A drain box on a carport roof empties through a short tube into a downpipe that is fixed to a post. Roof and post never line up exactly, so the box's floor has a round-ended slot, 79 mm along the row and 67 mm across. The tube, 55 mm outside with a 1.5 mm wall, may stand up to 10 mm off the slot's centre along the row and 4 mm across it. It hangs plumb while the floor slopes down 7° toward the rear, so its top is cut aslant and it stands 7° off square to your part. Your part carries the tube and closes the rest of the slot from above.

From the slot's centre, the box's walls are 93 mm away along the row and 60 mm toward the rear. The part goes in from above with its tube, through an opening of 150 × 98 mm. It passes 0.4 l/s of rain and lies in standing wet. 600 a year.

I start from the worst offset. Along the row the slot's edge is 39.5 mm from its centre, and the tube may move 10 mm, so half the plate must be well over 49.5 mm. I take 60 mm, which leaves a lap of 10.5 mm. Across the row it is 33.5 + 4 mm, and 45 mm leaves 7.5 mm. That makes a plate of 120 × 90 mm, with corners of 20 mm radius. It passes the 150 × 98 mm opening and clears the box's walls at every offset.

The hole is 52 mm, equal to the tube's bore, so no step of more than 0.2 mm, from the tube's slant cut, narrows the way out. The tube stands under the plate and is welded from inside the hole, and the bead is ground flush with the bore so that it leaves no step either. Its outside must stay free of weld: at 10 mm and 4 mm off together, it comes within 0.3 mm of the slot's round end. The material is 1.5 mm galvanised sheet like the tube's wall, laser cut flat, then primed and powder coated after welding. Sealant under the plate closes the lap and holds it, so it needs no screw holes through a wet floor.

CAD program (CadQuery, mm):

```python
"""Outlet flange. Covers the slot in a drain box's floor, wherever the pipe brings its outlet."""

import cadquery as cq

GUTTER_T = 1.5
OUTLET_D = 55
OUTLET_FLANGE = (120, 90, 20)

width, height, radius = OUTLET_FLANGE

flange = (
    cq.Workplane("XY")
    .rect(width, height)
    .extrude(GUTTER_T)
    .edges("|Z")
    .fillet(radius)
    .faces(">Z")
    .workplane(origin=(0, 0, GUTTER_T))
    .hole(OUTLET_D - 2 * GUTTER_T)
)

result = flange
```
